- A steering rod passes through a boat's transom inside a rubber bellows. This part lines the hole and holds the bellows.
- Datum: the hole's axis at the transom's outer face.
- Transom: 2 mm ABS with a 15.0 mm hole. Inside it lies plywood, 3 mm thick, with an 18 mm hole on the same axis.
- Bellows: its end bead has a 13.8 mm bore for the first 1.3 mm off the transom, then 14.6 mm up to 3.2 mm.
- Rod: 2 mm thick and sloping. Over its whole travel it reaches 5.2 mm from the axis, and it must never touch.
- The bellows pulls lightly outward as the rod moves. The joint must keep out spray, fresh or brackish.
- Yearly need: 1,500.

The rod's reach of 5.2 mm sets the bore: 12.5 mm leaves 1 mm clear. The transom's 15.0 mm hole sets the outside at 14.9 mm, so the wall is only 1.2 mm. Aluminium 6061 holds that wall, and every feature is round, so it is turned and parted off in one chucking.

- A 17 mm flange, 1 mm thick, sits against the inside of the transom within the plywood's 18 mm hole. The part is glued in from inside, and the bellows' pull then seats the flange.
- A groove 14.1 mm across and 1.5 mm wide starts at the transom's outer face. The bead is stretched 0.3 mm in it and needs no glue, so a torn bellows can be changed.
- The land beyond the groove is 14.9 mm across and keeps the bead in. Its end is chamfered, so that the bellows slides on.
- The wall under the groove is still 0.8 mm.

The part in build123d (millimetres):

```python
"""Bellows spigot."""

from build123d import *

HULL_WALL = 2.0
SPIGOT_D, SPIGOT_BORE, SPIGOT_OUT, SPIGOT_FLANGE, SPIGOT_NECK, SPIGOT_NECK_L = 14.9, 12.5, 2.6, 17, 14.1, 1.5
SPIGOT_OUTSIDE = [(SPIGOT_D / 2 - 0.3, SPIGOT_OUT), (SPIGOT_D / 2, SPIGOT_OUT - 0.5), (SPIGOT_D / 2, -HULL_WALL), (SPIGOT_FLANGE / 2, -HULL_WALL), (SPIGOT_FLANGE / 2, -HULL_WALL - 1)]
SPIGOT_GROOVES = [(SPIGOT_NECK / 2, 0, SPIGOT_NECK_L)]


def outline(corners, holes=(), cuts=()):
    """A face from corners (x, y) or (x, y, radius), less round holes (x, y, d) and other faces."""
    if sum(a[0] * b[1] - b[0] * a[1] for a, b in zip(corners, [*corners[1:], corners[0]])) < 0:
        corners = corners[::-1]
    with BuildSketch() as sketch:
        Polygon(*[c[:2] for c in corners], align=None)
        for x, y, radius in [c for c in corners if len(c) > 2 and c[2]]:
            fillet(sketch.vertices().sort_by_distance((x, y, 0))[0], radius)
        for x, y, d in holes:
            with Locations((x, y)):
                Circle(d / 2, mode=Mode.SUBTRACT)
        for cut in cuts:
            add(cut, mode=Mode.SUBTRACT)
    return sketch.face()


def oblong(x0, x1, y0, y1, radius=0):
    return [(x0, y0, radius), (x1, y0, radius), (x1, y1, radius), (x0, y1, radius)]


outside = SPIGOT_OUTSIDE
bore = SPIGOT_BORE
grooves = SPIGOT_GROOVES
hollows = ()

inside = bore[::-1] if isinstance(bore, list) else [(bore / 2, outside[-1][1]), (bore / 2, outside[0][1])]
with BuildPart() as piece:
    with BuildSketch(Plane.XZ):
        add(outline(outside + inside))
        for cut in [*(oblong(r, 40, z0, z1) for r, z0, z1 in grooves), *hollows]:
            add(outline(cut), mode=Mode.SUBTRACT)
    revolve(axis=Axis.Z)

result = piece.part
```
